Under the soft tip of a prosthetic index finger there has to be something stiff, which carries the grip to the last hinge. Please design it.

Distances run from that hinge's axle, z outward and y to the finger's back.
- The hinge's socket is 6.56 mm wide and 3.2 mm deep, centred at y = -0.4 mm. It begins at z = 3.5 mm, with 1.05 mm radii in its corners, and ends in an open mouth at z = 11 mm; its palm side is open too. It takes 1.5 mm cross pins at 5.2 and 7.8 mm.
- The silicone tip is moulded round your part from z = 14.5 mm. Its middle is at y = 3 mm there, and at y = -6 mm by z = 31 mm, where it leans 32 degrees toward the palm and is 12.4 mm wide and 10.8 mm deep. It ends near z = 37 mm.
- A force-sensing film, 5 mm wide, is glued to the palm side and must not be creased.

The hinge turns with up to 0.9 Nm. 20 a year.

The film settles the form: it wants a smooth face that curves one way only. So the core is a strip, 6.5 mm wide and 3.2 mm thick, straight out of the socket and then bent once toward the palm. The knee lies at z = 23 mm and turns 33 degrees, with a 3 mm radius on the film's side. The strip goes on for 10 mm and ends in the middle of the fingertip, with nearly 4 mm of silicone on both faces.

The bend also helps to keep the silicone from sliding off, and the end's two edges across the strip are rounded with 1.2 mm so that they don't cut it. Square edges along the strip's two sides could cut it too, so these are rounded with 0.5 mm from z = 12 mm to the end, and round it. In the socket they stay square, and the strip bears there over its full width. The rounding leaves a flat 5.5 mm wide for the film.

I mill the strip from 7075 in its final shape, since this alloy would crack if it were bent so tightly. At the pin holes 0.9 Nm gives 900 / 10 mm³ = 90 MPa. The corners in the socket have 1.5 mm radii.

The part in CadQuery (millimetres):

```python
"""Index core."""

import math
import cadquery as cq

BAR_W, BAR_T, BAR_CORNER = 6.5, 3.2, 1.5
HINGE_T = 4
BAR_Y = (BAR_T - HINGE_T) / 2  # the bars lie flush with the palm side of the hinges
SOCKET_FROM = 3.5
PIN_D = 1.5
PIN_Z = 7.8
BAR_PIN_Z = 5.2  # this pin holds the bar's end down, 5.8 from the socket's mouth
INDEX_CORE = (23, 33, 10)  # knee, bend, length beyond the knee
EDGE_R, EDGE_FROM = 0.5, 12  # the sides' edges are rounded from outside the socket on, so that they don't cut the silicone, which begins at 14.5


def polar(radius, angle):
    return radius * math.cos(math.radians(angle)), radius * math.sin(math.radians(angle))


SOCKET_PINS = (BAR_PIN_Z, PIN_Z)


def core_side(knee, bend, length, start=SOCKET_FROM):
    """A bent strip seen from the side: its outline, and the radii of its corners."""
    lean = math.tan(math.radians(bend / 2))
    faces = []
    for y in (-BAR_T / 2, BAR_T / 2):
        dz, dy = polar(length + y * lean, bend)
        faces.append([(BAR_Y + y, start), (BAR_Y + y, knee + y * lean), (BAR_Y + y - dy, knee + y * lean + dz)])
    (_, inner, tip_in), (_, outer, tip_out) = faces
    radii = {inner: 4.6 - BAR_T / 2, outer: 4.6 + BAR_T / 2, tip_in: 1.2, tip_out: 1.2}
    return faces[0] + faces[1][::-1], radii


points, radii = core_side(*INDEX_CORE, start=EDGE_FROM)

core = cq.Workplane("YZ").polyline(points).close().extrude(BAR_W / 2, both=True)
for (y, z), r in radii.items():
    core = core.edges(cq.selectors.NearestToPointSelector((0, y, z))).fillet(r)
core = core.faces("|X").edges("not <Z").fillet(EDGE_R)

# the square end in the socket
socket_end = (
    cq.Workplane("XY", origin=(0, BAR_Y, SOCKET_FROM))
    .box(BAR_W, BAR_T, EDGE_FROM - SOCKET_FROM, centered=(True, True, False))
    .faces("<Z")
    .edges("|Y")
    .fillet(BAR_CORNER)
)
pin_holes = (
    cq.Workplane("YZ")
    .pushPoints([(BAR_Y, z) for z in SOCKET_PINS])
    .circle(PIN_D / 2)
    .extrude(BAR_W, both=True)
)

result = core.union(socket_end).cut(pin_holes)
```
